At the entrance of a robot cell stands a hollow post, 400 x 300 mm in plan and 2,000 mm high. You have the half that faces the opening. The other half is a channel that meets yours 150 mm behind the front face.

Measure from the floor and from the post's left edge, seen from the entrance. End plates 8 mm thick, with corners of R20, close top and bottom.

A safety light curtain must lie flush in the front: body 32 wide and 38 deep, from 250 to 1,650 mm high, centred 330 mm from the left edge. Its face plate is 44 wide and 2 thick, with screws at heights of 235 and 1,665.

Two M12 floor anchors stand inside, 200 mm from the left, 40 and 260 mm behind the front. Someone must tighten them after the post is closed, and nothing may stay open afterwards. We build 40 posts a year.

A channel of 2 mm DC01 does this: a 400 mm front and two 150 mm sides, with both corners rolled to R20 to follow the end plates. It is 1,984 mm high, as the plates take 8 mm at each end.

The curtain's slot is 33 x 1,401 mm, which leaves 0.5 mm all round. Two Ø3.7 holes take tapping screws for its face plate.

For the anchors I cut a hatch of 160 x 180 mm, centred over them at 200 mm and running from 40 to 220 mm above the floor. A hand and a spanner get through, and the nuts can be passed in. Six more Ø3.7 holes along its upright edges hold a lid of 200 x 220 mm. The lid ends at 300 mm and the curtain's plate begins at 308, so they do not meet.

All openings are cut by the laser in the flat sheet. The post is coated after welding.

The model, in FreeCAD:

```python
"""Post inner half."""

import FreeCAD as App
import Part
from FreeCAD import Vector

GUARD_H = 2000
SKIN = 2
END_PLATE = 8
COLUMN_R = 20
HATCH_LAP, POST_HATCH, POST_HATCH_AT = 20, (200, 220), (200, 130)  # the post's anchors are reached through it
POST_W, POST_D = 400, 300
CURTAIN_X, CURTAIN_LOW, CURTAIN_HIGH, CURTAIN_W = 330, 250, 1650, 32  # let into the post's front
THROUGH = (-1, SKIN + 1)  # across the web, in y


def drill(points, d):
    """Holes through the web, at pairs of x and z."""
    return [Part.makeCylinder(d / 2, THROUGH[1] - THROUGH[0], Vector(x, THROUGH[0], z), Vector(0, 1, 0)) for x, z in points]


def block(x, y, z):
    """A box between pairs of coordinates."""
    return Part.makeBox(x[1] - x[0], y[1] - y[0], z[1] - z[0], Vector(x[0], y[0], z[0]))


COLUMN_Z = (END_PLATE, GUARD_H - END_PLATE)
SHEET_PILOT = 3.7  # for a 4.8 tapping screw


def trough(x, y, z, radius):
    """A block whose upright edges at the low y are rounded."""
    body = block(x, y, z)
    middle = sum(z) / 2
    edges = [e for e in body.Edges if abs(e.CenterOfMass.y - y[0]) < 1e-4 and abs(e.CenterOfMass.z - middle) < 1e-4]
    return body.makeFillet(radius, edges)


def column_half(width, depth, low=COLUMN_Z[0], high=COLUMN_Z[1]):
    """A channel whose web lies on y = 0."""
    outside = trough((0, width), (0, depth), (low, high), COLUMN_R)
    inside = trough((SKIN, width - SKIN), (SKIN, depth + 10), (low - 1, high + 1), COLUMN_R - SKIN)
    return outside.cut(inside)


CURTAIN_SCREWS = (CURTAIN_LOW - 15, CURTAIN_HIGH + 15)


def curtain_slot(x):
    slot = block((x - CURTAIN_W / 2 - 0.5, x + CURTAIN_W / 2 + 0.5), THROUGH, (CURTAIN_LOW - 0.5, CURTAIN_HIGH + 0.5))
    return [slot] + drill([(x, z) for z in CURTAIN_SCREWS], SHEET_PILOT)


def hatch_screws(size):
    """Along both upright edges."""
    w, h = size
    return [(u * (w - HATCH_LAP) / 2, v * (h / 2 - HATCH_LAP - 5)) for u in (-1, 1) for v in (-1, 0, 1)]


def hatch_opening(at, size):
    x, z = at
    w, h = size[0] / 2 - HATCH_LAP, size[1] / 2 - HATCH_LAP
    opening = block((x - w, x + w), THROUGH, (z - h, z + h))
    corners = [e for e in opening.Edges if abs(e.CenterOfMass.y - sum(THROUGH) / 2) < 1e-4]
    opening = opening.makeFillet(5, corners)
    return [opening] + drill([(x + u, z + v) for u, v in hatch_screws(size)], SHEET_PILOT)


half = column_half(POST_W, POST_D / 2)
half = half.cut(curtain_slot(CURTAIN_X))
half = half.cut(hatch_opening(POST_HATCH_AT, POST_HATCH))

result = half
Part.show(result)
```
